A radio and camera module inside a drone gives off 8 W through its flat lid, 44 x 46 mm. The air around it hardly moves, so a 40 mm fan, 10 mm thick, will sit above and blow down. Please design the piece between them: it is glued to the lid, takes its heat and carries the fan, whose four holes lie on a 32 mm square centred on the lid. The fan's screws are 2.9 mm tapping screws, 16 mm long. Air must be able to leave sideways. It shouldn't overhang the lid. We build 100 aircraft a year.

A finned profile suits this: 6063-T6, sawn to 44 mm, with only four holes to drill. It is 42 mm wide and 15 mm high on a 1.5 mm base, so it stays on the lid.

The fan needs something to screw into, and separate posts would block the air. I make the two outer fins 5 mm thick instead, centred 32 mm apart, so that they take the screws directly. A screw reaches 6 mm below the fan, and the 2.3 mm pilot holes are 9 mm deep.

Between them stand three 1 mm fins at 8 mm pitch, with open channels to both ends. The fins' flanks add up to about 0.006 m². With a guessed 40 W/m²K under the fan, 8 W means a rise of about 33 K, to be tested.

The model, in CadQuery:

```python
"""Radio heat sink."""

import cadquery as cq

PILOT = {2.9: 2.3}  # for tapping screws
RADIO_SINK = (42, 44, 15)
SINK_BASE = 1.5
SINK_FIN = 1
SINK_PORT = 5
FAN_HOLES = 32


def drill(d, depth):
    """Blind holes with the drill's point."""
    tip = -depth - 0.3 * d
    return (
        cq.Workplane("XZ")
        .polyline([(0, tip), (0.005, tip), (d / 2, -depth), (d / 2, 0), (0, 0)])
        .close()
        .revolve(360, (0, 0), (0, 1))
    )


def sink_comb(width, length, height, pitch, port_x):
    """An extruded comb, across y, with two thick fins that take screws."""
    count = int(width // pitch) | 1
    upright = (True, True, False)
    base = cq.Workplane("XY").box(width, length, SINK_BASE, centered=upright)
    fins = cq.Workplane("XY").rarray(pitch, 1, count, 1).box(SINK_FIN, length, height, centered=upright)
    ports = cq.Workplane("XY").rarray(2 * port_x, 1, 2, 1).box(SINK_PORT, length, height, centered=upright)
    return base.union(fins).union(ports)


pilot = drill(PILOT[2.9], 9).val()
holes = (
    cq.Workplane("XY", origin=(0, 0, RADIO_SINK[2]))
    .rarray(FAN_HOLES, FAN_HOLES, 2, 2)
    .eachpoint(lambda loc: pilot.moved(loc), True)
    .combine()
)

sink = sink_comb(*RADIO_SINK, 8, FAN_HOLES / 2).cut(holes)

result = sink
```
